- Holds the forearm at the top of a crutch used with a walking exoskeleton.
- Datum: the upper end of the crutch tube, z along the tube; the hand grip points to +x.
- Tube: 25 mm outside diameter. A 5 mm cross pin goes through it along y, 15 mm below the end.
- Forearm: up to about 85 mm across with a sleeve. It lies on the +x side and is put in lengthwise.
- Load: up to 260 N from the forearm toward the tube, when a 100 kg wearer puts all their weight on one crutch (1,000 N × sin 15°).
- If the wearer falls, the arm must be able to come free.
- Bare skin may touch it; indoor use.
- 200 a year.

The forearm presses toward the tube, so the closed side of the cuff lies there and the middle of the load runs straight into the hub. The ring is 90 mm inside, 40 mm high and, except near the hub, 3 mm thick. A 30 mm gap on the far side lets it spread when the arm has to come out.

A ring 3 mm thick all round would be too thin where it leaves the hub, which would back only its middle 18 mm. At 260 N the forearm's pressure on either side would bend it there with about 2,700 N mm. On a section of 40 x 3 mm (60 mm³) that is 45 MPa, and printed PA12 breaks at about 48 MPa. So the ring's outside runs straight from the hub to 45° round the ring on each side, and the ring tapers from 10 mm at the hub to 3 mm there. The stress is then highest about 40° round, where 760 N mm on a section of 40 x 3.2 mm (68 mm³) makes 11 MPa. The rest of the ring stays thin enough to spread.

Hub and ring are one piece, printed in PA12. The nylon is tough enough to flex at the gap, and 200 a year would not repay a mould for this undercut shape.

The socket is 25.2 mm across and takes 30 mm of tube, enough for glue as well as the cross pin. The pin hole is 5.1 mm, so the pin slides through the plastic and is gripped by the metal tube. The hub is 32 to 35 mm across, with rounded flanks where a hand or sleeve brushes it. Square edges on the ring, at both rims and at the gap, would dig into a bare forearm or scrape it as it comes out. So they are rounded by 1 mm, and the four corners at the gap by 8 mm.

The part in CadQuery (millimetres):

```python
"""Crutch cuff."""

import math
import cadquery as cq

DOWEL = 5
CRUTCH_UPPER = 25


def polar(radius, angle):
    return radius * math.cos(math.radians(angle)), radius * math.sin(math.radians(angle))


# The ring comes first, so that its edges are rounded before the hub joins it.
# Its outside is a circle of radius 48, with straight flanks from 45 degrees to the hub.
tip = 48 * math.sqrt(2)
nose_x, nose_y = -tip + 12 / math.sqrt(2), 12 / math.sqrt(2)
ring = (
    cq.Workplane("XY", origin=(62, 0, -24))
    .moveTo(*polar(48, 19.5))
    .threePointArc(polar(48, 90), polar(48, 135))
    .lineTo(nose_x, nose_y)
    .threePointArc((-tip + 12 * (math.sqrt(2) - 1), 0), (nose_x, -nose_y))
    .lineTo(*polar(48, -135))
    .threePointArc(polar(48, -90), polar(48, -19.5))
    .lineTo(*polar(45, -19.5))  # the gap, 30 wide inside
    .threePointArc((-45, 0), polar(45, 19.5))
    .close()
    .extrude(40)
)
ring = ring.edges().filter(lambda e: e.Length() < 4).fillet(8)  # the four corners at the gap
ring = ring.edges("%CIRCLE").fillet(1)  # both rims; it runs on round the gap's ends

# The hub's side leans out to z = -22, where a radius of 10 blends it into the upright.
lean = math.atan2(1.5, 8)
reach = 10 * math.tan(lean / 2)
hub = (
    cq.Workplane("XZ")
    .moveTo(0, -30)
    .lineTo(16, -30)
    .lineTo(17.5 - reach * math.sin(lean), -22 - reach * math.cos(lean))
    .tangentArcPoint((17.5, -22 + reach), relative=False)
    .lineTo(17.5, 14 - 12)
    .tangentArcPoint((17.5 - 12, 14), relative=False)
    .lineTo(0, 14)
    .close()
    .revolve(360, (0, 0), (0, 1))
)

pivot = cq.Workplane("XZ", origin=(0, 0, 12))
socket = cq.Workplane("XY", origin=(0, 0, -30)).circle((CRUTCH_UPPER + 0.2) / 2).extrude(30)
dowel_hole = cq.Workplane("XZ", origin=(0, 0, -15)).circle((DOWEL + 0.1) / 2).extrude(20, both=True)

result = (
    ring.union(hub)
    .union(pivot.circle(22 / 2).extrude(15, both=True))
    .union(pivot.circle(9 / 2).extrude(16, both=True))
    .cut(socket)
    .cut(dowel_hole)
)
```
